The valves of a bag gripper sit in a box that is open at two ends. Each end needs a removable cover.

- Take the middle of the opening as datum. The box is 300 mm wide outside. Its two side walls are 20 mm thick and 58 mm high, from -29 to +29 mm.
- A 12 mm top plate lies on the walls, from +29 to +41, with its edge flush with their ends.
- Each wall end has two M4 threads, 140 mm from the middle and 15 mm above and below it.
- Two 6 mm air hoses and a 4 mm cable leave through the middle of the cover, and must not chafe as the gripper's cylinders rock.
- There is no load beyond a tug on the hoses.
- Bag dust settles everywhere.
- 80 covers a year.

Nothing loads this cover, so thin sheet is enough. I laser-cut it from 1.5 mm DC01 and powder coat it against dust and scratches.

It is 300 mm wide and 70 mm high. The lower edge stops at the foot of the side walls, and the upper edge reaches the top of the 12 mm plate, so the joint between plate and walls is covered as well. Four 4.5 mm holes take the M4 screws at the wall ends, and the cover stays flat without folds.

Hoses and cable share one 36 mm hole in the middle. An edge grommet lines it and leaves about 33 mm, so the three lines can shift as the cylinders rock without touching bare sheet. The corners have a 2 mm radius for the hands that take the cover off.

The part in OpenSCAD (millimetres):

```openscad
// Head cover.

$fn = 96;

eps = 0.01;

clear_4 = 4.5;
head_u = 300;
head_t = 12;
head_wall = 20;
head_wall_h = 58;
head_cover_t = 1.5;
beam_u = (head_u - head_wall) / 2;
head_cover_screws = row(2, 30);
air_way_d = 36;

head_cover_holes = grid([-beam_u, beam_u], head_cover_screws);

function grid(xs, ys) = [for (x = xs, y = ys) [x, y]];

function row(count, pitch, middle = 0) =
    [for (k = [0 : count - 1]) middle + (k - (count - 1) / 2) * pitch];

// Round holes through the cover.
module holes(points, diameter) {
    for (p = points)
        translate([p[0], p[1], -eps])
            cylinder(d = diameter, h = head_cover_t + 2 * eps);
}

// A rectangle between its edges.
module span(x0, x1, y0, y1, radius = 0) {
    offset(r = radius)
        translate([x0 + radius, y0 + radius])
            square([x1 - x0 - 2 * radius, y1 - y0 - 2 * radius]);
}

module head_cover() {
    difference() {
        linear_extrude(height = head_cover_t)
            span(-head_u / 2, head_u / 2, -head_wall_h / 2, head_wall_h / 2 + head_t, 2);
        holes(head_cover_holes, clear_4);
        holes([[0, 0]], air_way_d);
    }
}

head_cover();
```
